Two small rollers in a gripper's rod end drive its fingers. One pin carries both.

Distances along the pin from the rod end's axis, front negative:
- The rod end is 8 mm across. Its fork has cheeks from 2.7 to 4 mm on each side, with a 2.5 mm hole. The front hole has a 90° countersink, 3.6 mm across at the surface.
- The rollers have a 2.6 mm bore and turn through small angles. The fingers' arms load them 1.3 mm to either side of the axis.
- A fixed wall stands 4.2 mm in front and another 5.6 mm behind. The rod end slides past both, so nothing may touch.
- Load 121 N, at worst all on one roller.
- Fitted by hand from the front, and it must not work loose. One per gripper, 6,000 a year.

There is almost no room in front, 0.2 mm beyond the rod end, so the head is countersunk: 3.1 mm across, lying in the 3.6 mm countersink. Behind there is 1.6 mm, enough for an E-ring. Its groove, 1.9 mm across and 0.55 mm wide, begins 0.05 mm past the rod end, and the pin stops 0.3 mm before the rear wall.

The shank is 2.47 mm, a sliding fit in the 2.5 mm holes. If one roller takes everything, the pin bends between the cheeks' middles, 6.7 mm apart: 121 × 2.05 × 4.65 / 6.7 = 172 N mm, or 116 MPa. Strength is ample; the rollers' wear decides. So it is 100Cr6, turned from bar with its groove, hardened, and ground on the shank and under the head. A 0.3 mm chamfer leads it through the rollers.

CAD program (OpenSCAD, mm):

```openscad
// Centre pin. The cone of its countersunk head begins at z = 0.

$fn = 96;

running_play = 0.03;
lead_in = 0.3;
rod_end_d = 8;
pin_d = 2.5;
pin_head_d = 3.1;
pin_head_t = 0.15;
pin_tail = 0.7;
pin_sink = 3.6;  // the pin's countersunk head lies within the rod end, clear of the fixed wall in front
pin_cone = (pin_head_d - pin_d + running_play) / 2;
pin_y = (pin_sink - pin_head_d - rod_end_d) / 2;
pin_grip = rod_end_d / 2 - pin_y + 0.05;
pin_groove_d = 1.9;  // for a DIN 6799 ring of 1.9
pin_groove_w = 0.55;
pin_l = pin_grip + pin_groove_w + pin_tail;
pin_r = (pin_d - running_play) / 2;

rotate_extrude()
    polygon([
        // countersunk head
        [0, -pin_head_t],
        [pin_head_d / 2, -pin_head_t],
        [pin_head_d / 2, 0],
        [pin_r, pin_cone],
        // ring groove
        [pin_r, pin_grip],
        [pin_groove_d / 2, pin_grip],
        [pin_groove_d / 2, pin_grip + pin_groove_w],
        [pin_r, pin_grip + pin_groove_w],
        // tail with its lead-in
        [pin_r, pin_l - lead_in],
        [pin_r - lead_in, pin_l],
        [0, pin_l]
    ]);
```
